Removable panels on a stacker truck need screw points on its welded frame: two electrical plates inside the cabinet, and the skirt round the base. There are 14 such points on each truck, 14,000 a year.

- Each point stands out from a steel wall or deck, and its screw's axis lies 15 from that face.
- Screws are M6 x 12. They pass through 6 mm of aluminium or 4 mm of steel, and the panel lies flat against the point.
- There is no access behind most points once the frame is welded.
- The heaviest plate weighs about 5 kg with its units, on four points.
- Panels come off for service, so the threads are used again and again.

With no access from behind, the thread has to be in the piece itself. The load is slight, about 13 N on each of four points, so the screw sets the thickness. Plate of 8 mm gives M6 a thread 1.3 diameters long. Through the thinner panel a 12 mm screw just fills it.

The axis must lie 15 from the wall. A square of 30 with its hole in the middle gives that from any edge, so the piece cannot be welded on the wrong way round, and one part serves all 14 places.

It is laser-cut from S235, which welds readily. The laser leaves out the hole, which the model shows at the thread's full 6, because a tap would only follow a hole that the weld had moved. The hole is drilled 5 through a template after welding and then tapped M6, so the holes match the panel even where the weld has pulled the piece a little.

The model, in build123d:

```python
"""Tab."""

from build123d import *

WALL_T = 8
TAB = 30


def block(x0, x1, y0, y1, z0, z1, mode=Mode.ADD):
    with Locations(((x0 + x1) / 2, (y0 + y1) / 2, (z0 + z1) / 2)):
        Box(abs(x1 - x0), abs(y1 - y0), abs(z1 - z0), mode=mode)


def boss(d, z0, z1, points=((0, 0),), on=Plane.XY, mode=Mode.ADD):
    """A round at each point of a plane, from z0 to z1 along its normal."""
    with Locations(*(on.location * Pos(*p, (z0 + z1) / 2) for p in points)):
        Cylinder(d / 2, abs(z1 - z0), mode=mode)


def bore(d, z0, z1, points=((0, 0),), on=Plane.XY):
    boss(d, z0, z1, points, on, Mode.SUBTRACT)


with BuildPart() as tab:
    block(-TAB / 2, TAB / 2, -TAB / 2, TAB / 2, 0, WALL_T)
    bore(6, 0, WALL_T)

result = tab.part
```
